- Carries the reading head of a linear scale. The scale is fixed to a machine's base; the arm joins the head to the saddle, which travels 350 mm along it.
- Datum: the scale's mounting face and its horizontal centreline; distances up and outward.
- Scale housing: 14 mm above and below the centreline, 18 mm outward.
- Reading head: 56 mm long, centred 23 mm below. Its mounting face is 18 mm outward, with two M4 threads 40 mm apart along the travel.
- Saddle: a milled flat 5 mm behind the datum face, from 62 to 104 mm up and 64 mm long. It has two M5 threads 30 mm apart, 85 mm up.
- The base's top edge is 58 mm up. A cable chain runs 39 mm outward.
- The scale resolves 0.005 mm, so flexing along the travel spoils the reading. The main load is the head's drag.
- Oil drips. 120 a year.

The arm has to pass over the scale without touching it and follow the saddle without flexing along the travel. It is milled in one piece from 6061 flat bar, so it has no joint of its own that could shift.

- **Width:** 56 mm, laid along the travel. The arm is therefore deepest in the direction where bending would falsify the reading.
- **Web:** 5 mm thick, from 20 to 25 mm outward. It clears the scale's housing by 2 mm and stays 14 mm short of the cable chain.
- **Head end:** 7 mm thick. The extra 2 mm reaches in to the head's mounting face, so no spacer is needed. This thick end stops 16 mm below the centreline. If it ran up to 14 mm below, its corner would meet the line of the housing's lower outer edge and leave no clearance to count on; the lower step gives 2 mm there too.
- **Foot:** a block 26 mm high and 30 mm deep reaches back past the scale's mounting face to the saddle's flat. It starts 72 mm up, 14 mm above the base's edge. Two M5 screws pass right through it.

The part in build123d (millimetres):

```python
"""Y reader arm. From the brief's datum, x runs along the travel, y up and z outward."""

import math
from build123d import *

ADD, CUT = Mode.ADD, Mode.SUBTRACT
TURNS = {"+Z": (0, 0, 0), "-Z": (180, 0, 0), "+X": (0, 90, 0), "-X": (0, -90, 0), "+Y": (-90, 0, 0), "-Y": (90, 0, 0)}
CLEAR = {3: 3.4, 4: 4.5, 5: 5.5, 6: 6.6, 8: 9, 10: 11, 12: 13.5, 16: 17.5, 20: 22}  # ISO 273, medium
SINK = {3: 6.5, 4: 8, 5: 10, 6: 11, 8: 15, 10: 18, 12: 20, 16: 26}  # DIN 974 counterbores


def at(x=0, y=0, z=0, way="+Z", spin=0):
    """A place whose own z axis points the given way."""
    return Location((x, y, z), TURNS[way]) * Rot(0, 0, spin)


def grid(xs, ys, zs, way="+Z", spin=0):
    return [at(x, y, z, way, spin) for x in xs for y in ys for z in zs]


def within(frames, places):
    return [frame * place for frame in frames for place in places]


def both(half, middle=0):
    return middle - half, middle + half


BASE_HALF = 305
SADDLE_FLAT = 300  # flats milled in its sides
SCALE_T = 18
READER_Y = -23
READER_SCREWS = grid(both(20), [READER_Y], [SCALE_T + 7])
ARM_SCREWS = [grid(both(15), [85], [SCALE_T + 7]), grid(both(38), [-50], [12], "+Y"), grid(both(15), [-55], [63], "-Y")]
Y_ARM = [(-32, SCALE_T), (-16, SCALE_T), (-16, SCALE_T + 2), (72, SCALE_T + 2), (72, SADDLE_FLAT - BASE_HALF), (98, SADDLE_FLAT - BASE_HALF), (98, SCALE_T + 7), (-32, SCALE_T + 7)]


def outline(points):
    """A face through corners (u, v) or (u, v, radius)."""
    if sum(a[0] * b[1] - b[0] * a[1] for a, b in zip(points, [*points[1:], points[0]])) < 0:
        points = points[::-1]
    with BuildSketch(mode=Mode.PRIVATE) as sketch:
        Polygon(*[p[:2] for p in points], align=None)
        for radius in sorted({p[2] for p in points if len(p) > 2 and p[2]}):
            corners = [p[:2] for p in points if p[2:] == (radius,)]
            fillet([v for v in sketch.vertices() if any(math.dist((v.X, v.Y), c) < 1e-4 for c in corners)], radius)
    return sketch.sketch


def prism(axis, points, start, end, mode=ADD):
    """An outline extruded along X (y, z), Y (x, z) or Z (x, y)."""
    low, high = sorted((start, end))
    plane = {"X": Plane.YZ.offset(low), "Y": Plane.XZ.offset(-high), "Z": Plane.XY.offset(low)}[axis]
    extrude(plane * outline(points), high - low, dir=plane.z_dir, mode=mode)


def rounds(places, d, z0, z1, mode=ADD):
    """A cylinder along the z axis of each place."""
    with Locations(*within(places, [at(z=(z0 + z1) / 2)])):
        Cylinder(d / 2, abs(z1 - z0), mode=mode)


def clear_holes(screws, size, grip, sink=0):
    """Clearance holes under screws' heads, counterbored to the depth sink."""
    rounds(screws, CLEAR[size], -grip, 0, CUT)
    if sink:
        rounds(screws, SINK[size], 0, sink, CUT)


section = Y_ARM
half = 28
screws = ARM_SCREWS[0]
grip = SCALE_T + 7 + BASE_HALF - SADDLE_FLAT

with BuildPart() as arm:
    prism("X", section, -half, half)
    clear_holes(READER_SCREWS, 4, 7)
    clear_holes(screws, 5, grip)

result = arm.part
```
